Design the turning element of a small solvent tap, 4,500 a year, which opens and shuts a 1.6 mm passage by a quarter turn, without grease, holds any setting, and can be pulled out for rinsing. Distances run outward along its axis from the centre of the PTFE body: the seat has its floor at 3.6 mm, with a 2 mm hole in the middle that vents it to the solvent bottle, is 7.8 mm across to 4.4 and 8.00 mm from there to 16.3, with an 8.4 mm groove from 12 to 14 and a countersink to 8.6 mm at the body's surface, 16.8 mm out; the passage crosses at 8.5 mm. A 3 mm grooved steel pin, pressed in at 21.3 mm and leaning outward by 10 degrees, is the handle, stands parallel to the passage apart from that lean when open, and takes at most 15 N from a finger, 13.2 mm from the axis; the tap sees acetonitrile, methanol, 0.3 bar and -10 to 180 °C.

FEP bears the solvents and the heat, and slides on PTFE without grease. Turning from rod gives a sealing surface with no parting line.

From 5.2 to 12.9 mm the plug is 8.08 mm thick, 0.08 mm over its seat. This squeeze seals at least 2.5 mm on each side of the flow hole. With about 2.5 MPa of pressure and friction of 0.06 it takes about 103 N mm to turn, or 8 N at the finger, and the same friction holds the setting.

The nose tapers to 7 mm to lead in. The 7.96 mm stem runs with 0.04 mm of play in the seat's mouth and takes the side load.

An 8.2 mm collar snaps into the groove. Ramps of 15 degrees on both sides let it go in and come out again, and it stays clear of the sealing zone.

The head ends at 25.2 mm, 2.4 mm beyond the pin hole on the axis. Both cross holes lie in one plane, so an upright pin means open.

The model, in FreeCAD:

```python
"""Plug."""

from math import cos, radians, sin, tan
import FreeCAD as App
import Part
from FreeCAD import Vector

PORT_CIRCLE = 17
PASSAGE_D = 1.6
SEAT_D = 8
CATCH_AT = 14
PLUG_FIT = 0.08  # interference of the sealing zone, which also holds the setting
STEM_PLAY = 0.04  # the stem runs in the seat's mouth
NOSE_AT, NOSE_D, NOSE_L = 3.7, 7, 1.5
COLLAR_D, COLLAR_LAND = 8.2, 0.4  # keeps the plug in, yet is low enough for the mouth to spring back behind it
RAMP = 15  # on both sides of the collar, so that the plug can be drawn for cleaning or renewal
HEAD_AT, HEAD_R = 25.2, 1
PIN_D = 3
PIN_AT = 21.3
PIN_LEAN = 10
PLUG_D, STEM_D = SEAT_D + PLUG_FIT, SEAT_D - STEM_PLAY
COLLAR_AT = CATCH_AT - (COLLAR_D - STEM_D) / 2 / tan(radians(RAMP))
RAMP_AT = COLLAR_AT - COLLAR_LAND - (COLLAR_D - PLUG_D) / 2 / tan(radians(RAMP))
PIN_PLACE = App.Placement(Vector(PIN_AT, 0, 0), App.Rotation(Vector(0, 1, 0), PIN_LEAN))

# From the head inward: stem, collar, sealing zone, nose
outline = Part.makePolygon([
    Vector(HEAD_AT - HEAD_R, STEM_D / 2, 0),
    Vector(CATCH_AT, STEM_D / 2, 0),
    Vector(COLLAR_AT, COLLAR_D / 2, 0),
    Vector(COLLAR_AT - COLLAR_LAND, COLLAR_D / 2, 0),
    Vector(RAMP_AT, PLUG_D / 2, 0),
    Vector(NOSE_AT + NOSE_L, PLUG_D / 2, 0),
    Vector(NOSE_AT, NOSE_D / 2, 0),
    Vector(NOSE_AT, 0, 0),
    Vector(HEAD_AT, 0, 0),
    Vector(HEAD_AT, STEM_D / 2 - HEAD_R, 0),
])
head_round = Part.Arc(
    Vector(HEAD_AT, STEM_D / 2 - HEAD_R, 0),
    Vector(HEAD_AT - HEAD_R + HEAD_R * cos(radians(45)), STEM_D / 2 - HEAD_R + HEAD_R * sin(radians(45)), 0),
    Vector(HEAD_AT - HEAD_R, STEM_D / 2, 0),
).toShape()
section = Part.Face(Part.Wire(outline.Edges + [head_round]))
plug = section.revolve(Vector(0, 0, 0), Vector(1, 0, 0), 360)

# The flow hole lies in the pin's plane, so that upright is open
passage = Part.makeCylinder(PASSAGE_D / 2, 2 * SEAT_D, Vector(PORT_CIRCLE / 2, 0, -SEAT_D))
pin_hole = Part.makeCylinder(PIN_D / 2, 2 * SEAT_D, Vector(0, 0, -SEAT_D)).transformed(PIN_PLACE.toMatrix())
plug = plug.cut(passage).cut(pin_hole)

result = plug
Part.show(result)
```
